This is the skin of a prosthetic finger's first segment: soft, white and grippy, washed daily, and taken off for service. With the knuckle's axis as datum, it covers an 11.4 mm tube centred 9 mm behind the axis, a keel 8.8 mm wide that comes forward to 1.3 mm behind the axis and ends 17.3 mm up, and a 1.8 mm cable that winds round the keel. Below 10 mm the keel slopes forward to the hinge's boss, which reaches 3.2 mm in front of the axis. Two 1.6 mm wires slide past the tube, 6.8 mm from the middle at the knuckle and 5.6 mm at the fingertip's joint, which lies 43.5 mm up; a 1 mm cross pin, 12 mm long, passes 2.6 mm behind and 15.3 mm up. The next finger is 17 mm away, and the palm's skin has a window in front of the knuckle that the keel enters as the finger bends 90° and that should look closed when it is straight. The window reaches 4.8 mm below the axis, and sideways 4.6 mm from the middle on one side and 7.65 mm on the cable's side. The straight finger leans 8.7° forward from the palm.

Silicone stretches over the parts, grips and stands washing. It also strips off a core with undercuts, so a plain two-part press mould and one core are enough.

The sleeve is 16.2 mm wide, which leaves just under 1 mm to the next finger. Most of the material goes where things are held: half-way up, the front is about 3.8 mm thick beside the cable, while the back is only 0.75 to 1.25 mm.

Inside, the bore is 0.1 mm larger than the tube, with room for the keel and a channel for the cable. The wires run in a space 4.5 mm deep from front to back, because they shift as the finger bends; sideways they have 0.15 mm.

At the lower front a flap 10.4 mm wide and 0.85 mm thick hangs over the palm's window. A fine groove across it lets it fold back when the finger closes. It reaches 3.7 mm from the middle on one side and 6.7 mm on the cable's side, where 3.7 mm would leave 4 mm of the window open. That leaves just under 1 mm free on each side and 1.9 mm below, so the window looks closed. The flap's upper corner on the cable's side is rounder than the others, because the skin curves away behind it. The top is cut away at the sides and front for the fingertip's joint. A 12 mm cross pin would hold the sleeve on one side only: there it stands 1.5 mm deep in the silicone, but on the cable's side the channel leaves it just 0.2 mm. The pin's designer is therefore asked for one 14 mm long, which gives it 2.5 and 1.2 mm. The hole runs right through the sleeve and suits it, and its ends stay 1 mm below the surface.

The part in build123d (millimetres):

```python
"""Finger sleeve."""

import functools
import math
from bisect import bisect
from itertools import accumulate
from build123d import *

MODULE = 0.5
TEETH = 23
SHIFT = 0.5
WORM_PITCH_D = 6
MOTOR_X = -(MODULE * (TEETH + 2 * SHIFT) + WORM_PITCH_D) / 2
TUBE_R = 5.7
BLOCK_W = 8.8
KEEL_X = -1.3
KEEL_END = 17.3
LEAD_D = 1.8
LEAD_WAY = [(-3.8, 0, 31.5), (-2.6, 0.4, 27.5), (-1.6, 2.6, 22), (-1, 5.4, 17), (-0.7, 5.55, 11)]
FIRST_L = 43.5
FIRST_TILT = 8.7
TIP_BEND = 26.3
MIDDLE_RANGE = 89
LINK_TIP = (3, 5.8)
WIRE_D = 1.6
ROOT_Y = 6.8
TIP_Y = 5.6
NOSE_R = 3.1
LUG_HOLLOW = 2.5
SLEEVE_PIN = (-2.6, 15.3)
LINK_CHANNEL = (-7.4, -2.9)
SEAM = [(-18, 11.6), (-8, 12.3), (-2, 11.1), (1.8, 8.5), (3.7, 5.5), (5.3, 1.5)]  # round the knuckle
SEAM_GAP = 0.9
FLAP_Y = (-3.7, 6.7)  # wider on the lead's side, as the palm's window is
FLAP_X = (3.35, 4.2)
FLAP_END = -2.9
FLAP_FOLD = 6
HOOD_W = 8.6
LINE_W, LINE_DEPTH = 0.3, 0.2  # the fine lines in the skins
SLEEVE = [(2, -15.5, 3.9, -8.1, 8.1, 2.6, 4.5), (13, -15.6, 2.4, -8.1, 8.1, 2.6, 4.5), (23, -15.8, 0.9, -8.1, 8.1, 2.6, 4.5), (32, -16, -1.5, -8.1, 8.1, 2.6, 4.5),
          (39, -15.7, -2.2, -7.8, 7.8, 2.4, 4.5), (44, -15, -3, -6.3, 6.3, 2.5, 3), (47.5, -13.7, -4.3, -5.4, 5.4, 2.5, 2.6), (49.3, -11.8, -6, -3.8, 3.8, 2.4, 2.4), (49.8, -10, -7.6, -1.6, 1.6, 2.2, 2.2)]
CUT, KEEP = Mode.SUBTRACT, Mode.INTERSECT


def turned(point, degrees):
    """An (x, z) point after a turn about y."""
    c, s = math.cos(math.radians(degrees)), math.sin(math.radians(degrees))
    return point[0] * c + point[1] * s, point[1] * c - point[0] * s


def belt(*wheels):
    """The face inside a belt laid anticlockwise round (x, y, radius); a negative radius is hollow, none is a corner."""
    wheels = [(Vector(w[0], w[1]), w[2] if len(w) > 2 else 0) for w in wheels]
    runs = []
    for (a, ra), (b, rb) in zip(wheels, wheels[1:] + wheels[:1]):
        angle = math.atan2((b - a).Y, (b - a).X) - math.acos((ra - rb) / (b - a).length)
        out = Vector(math.cos(angle), math.sin(angle))
        runs.append((a + out * ra, b + out * rb))
    edges = []
    for (p, q), (r, _) in zip(runs, runs[1:] + runs[:1]):
        edges.append(Edge.make_line(p, q))
        if (r - q).length > 1e-6:
            edges.append(Edge.make_tangent_arc(q, q - p, r))
    return Face(Wire(edges))


def across(profile, width, y=0.0):
    """A side profile (x, z), extruded along y about its middle."""
    return Solid.extrude(Plane.XZ.offset(-y - width / 2) * profile, (0, -width, 0))


def through(profile, x0, x1):
    """A front profile (y, z), extruded along x."""
    return Solid.extrude(Plane.YZ.offset(x0) * profile, (x1 - x0, 0, 0))


def upward(profile, z0, z1):
    """A plan (x, y), extruded along z."""
    return Solid.extrude(Plane.XY.offset(z0) * profile, (0, 0, z1 - z0))


def slab(u0, u1, v0, v1, r=0.0):
    """A rectangle by its sides, with corners of radius r."""
    return belt((u1 - r, v0 + r, r), (u1 - r, v1 - r, r), (u0 + r, v1 - r, r), (u0 + r, v0 + r, r))


def rod(d, start, way, length):
    return Solid.make_cylinder(d / 2, length, Plane(origin=start, z_dir=way))


def cross_hole(d, at, length=40):
    return rod(d, (at[0], -length / 2, at[1]), (0, 1, 0), length)


def eased(rows, count):
    """Rows at even steps on curves that pass through the given ones without overshoot."""
    steps = [math.hypot(b[0] - a[0], max(abs(v - u) for u, v in zip(a[1:5], b[1:5]))) for a, b in zip(rows, rows[1:])]
    rates = [[(v - u) / h for u, v in zip(a, b)] for a, b, h in zip(rows, rows[1:], steps)]
    slopes = [rates[0], *([2 * p * q / (p + q) if p * q > 0 else 0 for p, q in zip(a, b)] for a, b in zip(rates, rates[1:])), rates[-1]]
    out = []
    for i in range(count):
        s, k = i * sum(steps) / (count - 1), 0
        while k < len(steps) - 1 and s > steps[k]:
            s, k = s - steps[k], k + 1
        t, h = s / steps[k], steps[k]
        out.append([(1 + 2 * t) * (1 - t) ** 2 * a + t * (1 - t) ** 2 * h * p + t * t * (3 - 2 * t) * b + t * t * (t - 1) * h * q for a, b, p, q in zip(rows[k], rows[k + 1], slopes[k], slopes[k + 1])])
    return out


def girth(row, count, roundness=None):
    """Evenly spaced points round one row's section."""
    z, x0, x1, y0, y1, back, front = row
    fine = []
    for k in range(721):
        c, s = math.cos(math.radians(k / 2)), math.sin(math.radians(k / 2))
        n = front if c > 0 else back
        u, v = math.copysign(round(abs(c), 12) ** (2 / (roundness or n)), c), math.copysign(round(abs(s), 12) ** (2 / n), s)
        fine.append(Vector((x0 + x1 + (x1 - x0) * u) / 2, (y0 + y1 + (y1 - y0) * v) / 2, z))
    run = [0, *accumulate((b - a).length for a, b in zip(fine, fine[1:]))]
    spots = [(bisect(run, s := run[-1] * k / count) - 1, s) for k in range(count)]
    return [fine[i] + (fine[i + 1] - fine[i]) * ((s - run[i]) / (run[i + 1] - run[i])) for i, s in spots]


def lofted(sections):
    return Solid.make_loft([Wire([Edge.make_spline(points, periodic=True, parameters=list(range(len(points) + 1)))]) for points in sections])


def skin(rows, count=18, points=24):
    return lofted([girth(row, points) for row in eased(rows, count)])


def nose(grow=0.0):
    """What stays of the tube round the middle joint: the fork's lugs and the links' eyes swing into the hollow under it."""
    x, z = turned(LINK_TIP, TIP_BEND + MIDDLE_RANGE)
    return belt((4, -10), (4, 30), (MOTOR_X + 6.2, FIRST_L - 8.8 + grow), (MOTOR_X + x, FIRST_L + z, grow - LUG_HOLLOW), (MOTOR_X, FIRST_L, NOSE_R + grow), (MOTOR_X - 6.2, FIRST_L - 2.5 + grow), (MOTOR_X - 6.2, -10))


def seam(lift, above):
    """The side of the knuckle seam that lies above or below it."""
    line = [Vector(x, z) + Vector(x + 6, z).normalized() * lift for x, z in SEAM]
    far = 40 if above else -40
    corners = [line[-1], Vector(20, line[-1].Y), Vector(20, far), Vector(-25, far), Vector(-25, line[0].Y), line[0]]
    return Face(Wire([Edge.make_spline(line), *(Edge.make_line(a, b) for a, b in zip(corners, corners[1:]))]))


def keel_room():
    """Room inside a sleeve for the keel."""
    return across(belt((MOTOR_X, 0), (3.2, 0), (2.9, 4), (0.3, 7.4), (KEEL_X + 0.1, 10), (KEEL_X + 0.1, KEEL_END + 0.2), (MOTOR_X, KEEL_END + 0.2)), BLOCK_W + 0.2)


def lead_room(way):
    """The channel in a sleeve for the motor's lead."""
    points = [(*way[-1][:2], 0), *way[::-1], (*way[0][:2], way[0][2] + 1.5)]
    return Solid.make_loft([Pos(0, 0, z) * belt((MOTOR_X, 0, LEAD_D / 2 + 0.3), (x, y, LEAD_D / 2 + 0.3)).outer_wire() for x, y, z in points], ruled=True)


@functools.cache
def sleeve_outer():
    with BuildPart() as body:
        add(skin(SLEEVE, 20, 28))
        add(Rot(0, -FIRST_TILT, 0) * across(seam(SEAM_GAP, False), 30), mode=CUT)
        add(across(belt((5, 31), (5, 55), (MOTOR_X + 1, 55), (MOTOR_X + 1, FIRST_L - 4.2), (-2.6, 32.2)), 30), mode=CUT)
        cheek = belt((MOTOR_X, FIRST_L, NOSE_R + 0.4), (-1, FIRST_L - 8), (-1, 55), (MOTOR_X - 2.4, 55))
        for side in (-1, 1):
            add(across(cheek, 6, side * (HOOD_W / 2 + 3)), mode=CUT)
        (near, far), top = FLAP_Y, FLAP_FOLD + 3
        flap = belt((far - 1.2, FLAP_END + 1.2, 1.2), (far - 2.5, top - 2.5, 2.5), (near + 1.2, top - 1.2, 1.2), (near + 1.2, FLAP_END + 1.2, 1.2))  # rounder where the skin curves away behind it
        add(Rot(0, -FIRST_TILT, 0) * through(flap, *FLAP_X))  # the flap that closes the palm's window
        add(Rot(0, -FIRST_TILT, 0) * through(slab(-10, 10, FLAP_FOLD, FLAP_FOLD + LINE_W), FLAP_X[1] - LINE_DEPTH, 6), mode=CUT)
    return body.part


@functools.cache
def sleeve_room():
    with BuildPart() as room:
        add(rod(2 * TUBE_R + 0.1, (MOTOR_X, 0, 0), (0, 0, 1), 60))
        add(across(nose(0.1), 20) + upward(slab(-20, 5, -10, 10), 0, FIRST_L - 2.6), mode=KEEP)
        add(keel_room())
        add(lead_room(LEAD_WAY))
        reach = WIRE_D / 2 + 0.15
        add(through(belt((ROOT_Y + reach, 0), (ROOT_Y + reach, 4), (TIP_Y + reach, 47), (-TIP_Y - reach, 47), (-ROOT_Y - reach, 4), (-ROOT_Y - reach, 0)), *LINK_CHANNEL))  # for the spring links
    return room.part


with BuildPart() as sleeve:
    add(sleeve_outer())
    add(sleeve_room(), mode=CUT)
    add(cross_hole(1, SLEEVE_PIN), mode=CUT)  # for a pin 14 long

result = sleeve.part
```
